A camp table's leg straddles a thin-walled slat and swings on this part. Four per table make 200,000 a year.

Measured inward from the outer face of the leg's outer ear, the stack is: ear 1 mm thick with a 4.1 mm hole; slat with its bush collars, 56 mm, bore 4.1 mm; inner ear 1 mm, with a 3.1 mm hole countersunk at 90 degrees to 4.3 mm on its far face. A wave washer, 9 mm across with a 4.3 mm bore, goes outside the outer ear and must be held at a height of 1 mm. It squeezes the stack with about 190 N, which stops the leg flopping.

The slat's tube is only 0.7 mm thick and must not be squeezed by fitting this part. Another slat passes close to the inner ear, so nothing may stand out there. With all the load over one leg, the pivot carries about 400 N across its axis, shared by the ears. It must stay put for good, in the wet.

Fixing it for good without loading the tube calls for a shouldered rivet. It is cold headed from C10C steel, which flares without cracking, and zinc plated against the wet.

The 4 mm shank is 58 mm long: 1 for the washer, 1 for the outer ear and 56 for the slat with its collars. Its shoulder lands on the inner ear, so the setting force runs through the shank, and the washer's 1 mm is fixed by the rivet's length rather than by the press.

Beyond the shoulder a 3 mm tail with a 2 mm hollow passes the inner ear. It is flared to 4.3 mm in the countersink and ends flush. Half of 400 N on its 3.9 mm² ring is about 51 MPa.

The domed head is 9 mm across, which covers the washer, and 2 mm high. A 0.2 mm radius under it eases the corner.

The model, in CadQuery:

```python
"""Pivot rivet. As set: the head stands on z = 0, and the tail is flared at 45 degrees."""

import math

import cadquery as cq

SLAT_W = 55
LEG_T = 1
COLLAR_T = 0.5
WAVE_GAP = 1
LEG_W = SLAT_W + 2 * (COLLAR_T + LEG_T)
HEAD_D, HEAD_H, HEAD_RIM = 9, 2, 0.4
RIVET_D = 4
UNDER_HEAD_R = 0.2
TAIL_D = 3
TAIL_BORE = 2
FLARE_D = 4.3
GRIP = WAVE_GAP + LEG_W - LEG_T

end, flare = -GRIP - LEG_T, (FLARE_D - TAIL_D) / 2

# The domed head is a spherical cap, level at its crown
dome_h = HEAD_H - HEAD_RIM
dome_r = ((HEAD_D / 2) ** 2 + dome_h**2) / (2 * dome_h)
dome_mid = (HEAD_D / 4, HEAD_H - dome_r + math.sqrt(dome_r**2 - (HEAD_D / 4) ** 2))

result = (
    cq.Workplane("XZ")
    .moveTo(0, HEAD_H)
    .lineTo(0, -GRIP)
    .lineTo(TAIL_BORE / 2, -GRIP)
    .lineTo(TAIL_BORE / 2, end + flare)
    .lineTo(TAIL_BORE / 2 + flare, end)
    .lineTo(FLARE_D / 2, end)
    .lineTo(TAIL_D / 2, end + flare)
    .lineTo(TAIL_D / 2, -GRIP)
    .lineTo(RIVET_D / 2, -GRIP)
    .lineTo(RIVET_D / 2, -UNDER_HEAD_R)
    .tangentArcPoint((UNDER_HEAD_R, UNDER_HEAD_R))
    .lineTo(HEAD_D / 2, 0)
    .lineTo(HEAD_D / 2, HEAD_RIM)
    .threePointArc(dome_mid, (0, HEAD_H))
    .close()
    .revolve(360, (0, 0), (0, 1))
)
```
